Design the middle member of a built-up crankshaft for a flat-twin two-stroke: 56 mm bore, 50 mm stroke, 6,300 rpm.

1. It holds two hardened crank pins, 20 mm in diameter, parallel to the crank axis and 25 mm from it on opposite sides. One pin leaves each face.
2. Connecting rods run beside it. Their near faces are 7 mm from its middle plane.
3. The crankcase bore is 94 mm.
4. The engine gives 25 N m on average; take four times that, 100 N m, as the peak twist on one pin's joint.
5. The joints must hold without keys or screws, in hot petrol-oil mist.
6. 250 are built each year.

A press fit is the only joint here that adds no parts, so the web is sized round its two holes. They are reamed to 19.94 for the 20 mm pins: 0.06 of interference.

With 19 mm from a hole's centre to the rim, the pressure is 210,000 × 0.06 / 40 × (1 − (20/38)²) = 228 MPa. Over the web's 13 mm thickness, with friction of 0.12, the joint holds about 220 N m, twice the peak. The hole's edge then sees about 400 MPa of hoop tension with the 228 MPa pressing across it, together worth about 550 MPa, which calls for toughened 42CrMo4 (650 MPa yield in bar of this size) rather than plain steel.

Thirteen millimetres leaves 0.5 mm to each rod. The disc is 88 across and clears the crankcase by 3 mm. Its opposed pins cancel each other's pull, so a plain turned disc needs no counterweight. They leave opposite faces, though, and the rocking couple that remains is for the crankshaft's outer webs to counter. Only the two holes go to the mill, and the rim's edges are chamfered 0.5.

The part in build123d (millimetres):

```python
"""Centre web."""

import math
from build123d import *

def spot(axis, u, v, w):
    """The point w along an axis, at (u, v) on the other two in the order x, y, z."""
    return Vector({"x": (w, u, v), "y": (u, w, v), "z": (u, v, w)}[axis])


def grid(us, vs):
    return [(u, v) for u in us for v in vs]


def both(size):
    return -size, size


THROW = 25
WEB_D = 88
WEB_Y = (6.5, 23.5, 41.5)
CRANK_PIN = 20
CRANK_GRIP = 0.06
CUT = Mode.SUBTRACT


def path(points, radii, closed=False):
    """Straights through the points, with an arc at each corner that has a radius."""
    runs = []
    for k, (p, r) in enumerate(zip(points, radii)):
        if not r or not closed and k in (0, len(points) - 1):
            runs.append((p,))
            continue
        a, b = (points[k - 1] - p).normalized(), (points[(k + 1) % len(points)] - p).normalized()
        half = math.radians(a.get_angle(b)) / 2
        runs.append((p + a * (r / math.tan(half)), p + (a + b).normalized() * (r / math.sin(half) - r), p + b * (r / math.tan(half))))
    edges = []
    for run, following in zip(runs, runs[1:] + runs[:1] * closed):
        if len(run) == 3:
            edges.append(Edge.make_three_point_arc(*run))
        if (following[0] - run[-1]).length > 1e-5:
            edges.append(Edge.make_line(run[-1], following[0]))
    return Wire(edges)


def barrel(axis, d, w0, w1, spots=((0, 0),), mode=Mode.ADD):
    add([Solid.make_cylinder(d / 2, abs(w1 - w0), Plane(spot(axis, u, v, min(w0, w1)), z_dir=spot(axis, 0, 0, 1))) for u, v in spots], mode=mode)


def holes(axis, d, w0, w1, spots=((0, 0),)):
    barrel(axis, d, w0, w1, spots, CUT)


def turned(axis, profile, centre=(0, 0), mode=Mode.ADD):
    """Revolves a closed profile of (diameter, place along the axis); a third number chamfers that corner, or rounds it if negative."""
    corners = []
    for k, p in enumerate(profile):
        here, size = Vector(p[0] / 2, p[1]), p[2] if len(p) > 2 else 0
        if size > 0:
            near = [here + (Vector(q[0] / 2, q[1]) - here).normalized() * size for q in (profile[k - 1], profile[(k + 1) % len(profile)])]
            corners += [(q.X, q.Y, 0) for q in near]
        else:
            corners.append((here.X, here.Y, -size))
    face = Face(path([spot(axis, centre[0] + r, centre[1], w) for r, w, _ in corners], [c[2] for c in corners], True))
    revolve(face, Axis(spot(axis, *centre, 0), spot(axis, 0, 0, 1)), mode=mode)


with BuildPart() as web:
    turned("z", [(0, -WEB_Y[0]), (WEB_D, -WEB_Y[0], 0.5), (WEB_D, WEB_Y[0], 0.5), (0, WEB_Y[0])])
    holes("z", CRANK_PIN - CRANK_GRIP, *both(WEB_Y[0]), grid(both(THROW), [0]))

result = web.part
```
